The width of a crop-straddling machine is set by sliding crossbars. Design the guide that holds one bar end.

The bar is an aluminium tube, 40 mm high and 50 mm wide, powder-coated. It has 11 mm cross holes through its width every 40 mm, and M10 bolts lock it. Users shift it by hand in the field, so a little dirt must not jam it.

Measured from the guide's inboard end, a 60 mm square aluminium post is welded to it, centred at 110 mm. An arm of the same width meets it on the opposite face. The passage for the crop begins 35 mm inboard of the datum.

A sideways push on the track loads the bar with 8 kN along its length, in either direction. Eight guides per machine, 320 a year, outdoors; the upper four meet only the arm.

The guide is a length of rectangular tube, 60 × 50 mm with a 4.5 mm wall, sawn to 320 mm. Its inside is 51 × 41 mm, which leaves 0.5 mm on every side of the bar for coating and dirt. The 60 mm width matches the post and the arm, so their side faces line up.

I use 6063-T6, which welds to the aluminium neighbours and is a common alloy for extruded tube. The size is an uncommon one, so its supply is to be confirmed.

Eight cross holes of 11 mm start 20 mm from the end and follow at 40 mm, the bar's own pitch, so they line up at every setting. Four bolts are enough: 8 kN / 4 = 2 kN each, shared by two walls. That is 1,000 N on 10 × 4.5 mm, or 22 MPa. The tube's length holds the bar straight despite the play: a bar that runs right through can tilt 1 mm in 320 mm, or 0.2°. The bolts don't limit this, as their holes leave the bar 1 mm either way and the tube only 0.5 mm.

The holes are drilled in a jig after sawing.

The model, in build123d:

```python
"""The guide for a bar end, drawn standing on its inboard end at z = 0: its length runs along z, its height along x and its width along y."""

from build123d import *

POST = 60
TUBE_R = 3
SLEEVE_H = 50
SLEEVE_WALL = 4.5
SLEEVE_L = 320
HOLE_PITCH = 40
HOLE_D = 11
SLEEVE_HOLES = 8
CUT = Mode.SUBTRACT


def outline(points):
    """A polygon through (x, y), or (x, y, radius) where the corner is rounded."""
    with BuildSketch(mode=Mode.PRIVATE) as sketch:
        with BuildLine():
            Polyline([p[:2] for p in points], close=True)
        make_face()
        for x, y, radius in (p for p in points if len(p) > 2):
            fillet(sketch.vertices().sort_by_distance((x, y))[0], radius)
    return sketch.sketch


def block(x, y, z, mode=Mode.ADD, radius=0):
    """A box between the limits x, y and z, its upright edges rounded."""
    face = outline([(a, b, radius)[:3 if radius else 2] for a, b in ((x[0], y[0]), (x[1], y[0]), (x[1], y[1]), (x[0], y[1]))])
    extrude(Plane.XY.offset(z[0]) * face, z[1] - z[0], dir=(0, 0, 1), mode=mode)


def boss(d, z, spots=((0, 0),), mode=Mode.ADD, plane=Plane.XY):
    """Cylinders of diameter d between the limits z, at the spots of a plane."""
    with Locations(*[plane.location * Pos(x, y, sum(z) / 2) for x, y in spots]):
        Cylinder(d / 2, abs(z[1] - z[0]), mode=mode)


def bore(d, z, spots=((0, 0),), plane=Plane.XY):
    boss(d, z, spots, CUT, plane)


def about(size):
    return -size / 2, size / 2


def tube(w, h, wall, z):
    """A rectangular tube along z."""
    block(about(w), about(h), z, radius=TUBE_R)
    block(about(w - 2 * wall), about(h - 2 * wall), z, CUT, radius=max(TUBE_R - wall, 0))


ACROSS_Y = Plane(origin=(0, 0, 0), x_dir=(1, 0, 0), z_dir=(0, -1, 0))  # (x, z), drilled along y
SLEEVE_STATIONS = [(k + 0.5) * HOLE_PITCH for k in range(SLEEVE_HOLES)]

with BuildPart() as part:
    tube(SLEEVE_H, POST, SLEEVE_WALL, (0, SLEEVE_L))
    bore(HOLE_D, about(POST), [(0, z) for z in SLEEVE_STATIONS], ACROSS_Y)

result = part.part
```
